- Holds the front end of a cabin-heat muffler under an aircraft engine, from a tube of the engine mount.
- Datum: the tube's axis. The tube is S355 steel, 40 mm across with a 2 mm wall. It carries flight loads and must not be drilled.
- The muffler's band ends in a flat ear 4 mm thick and 28 mm wide, with a 9 mm hole for an M8 bolt. The hole's axis runs parallel to the tube, 72 mm from it.
- The muffler weighs 2.2 kg. At 3.8 g that is 82 N, taken whole here and in any direction.
- The muffler reaches 150 °C; the bay is damp.
- 100 a year.

The tube may not be drilled, so the lug is welded to it. I use S355, like the tube, which welds without heat treatment. It is laser-cut from 8 mm plate and painted with the frame.

The plate stands across the tube, so its flat face meets the muffler's ear directly. Its end is cut to a 40.2 mm circle, 0.2 mm over the tube, and wraps about 106° of it. That gives a close joint some 37 mm long on each face.

The eye has a 15 mm radius round a 9 mm hole, which leaves 10.5 mm of steel. From there the plate widens from 30 to 38 mm towards the weld, where bending is greatest.

The worst pull is along the tube, across the plate: 82 N × 52 mm on a section 37 × 8 mm gives 11 MPa. Strength is no concern.

The part in OpenSCAD (millimetres):

```openscad
// Muffler lug. The origin is the bolt hole's centre, on one face of the plate; the tube's axis is parallel to z, at x = 72.

$fn = 96;

WELD_PLAY = 0.2;
LUG_T = 8;
LUG_R = 15;
LOWER_D = 40;
MUFFLER_LUG = 72;

reach = MUFFLER_LUG;
saddle = LOWER_D + WELD_PLAY;
hole = 9;

linear_extrude(LUG_T)
    difference() {
        union() {
            circle(r = LUG_R);
            polygon([
                [0, -LUG_R],
                [reach - 0.3 * saddle, -0.47 * saddle],
                [reach - 0.3 * saddle, 0.47 * saddle],
                [0, LUG_R]
            ]);
        }
        translate([reach, 0]) circle(d = saddle);
        circle(d = hole);
    }
```
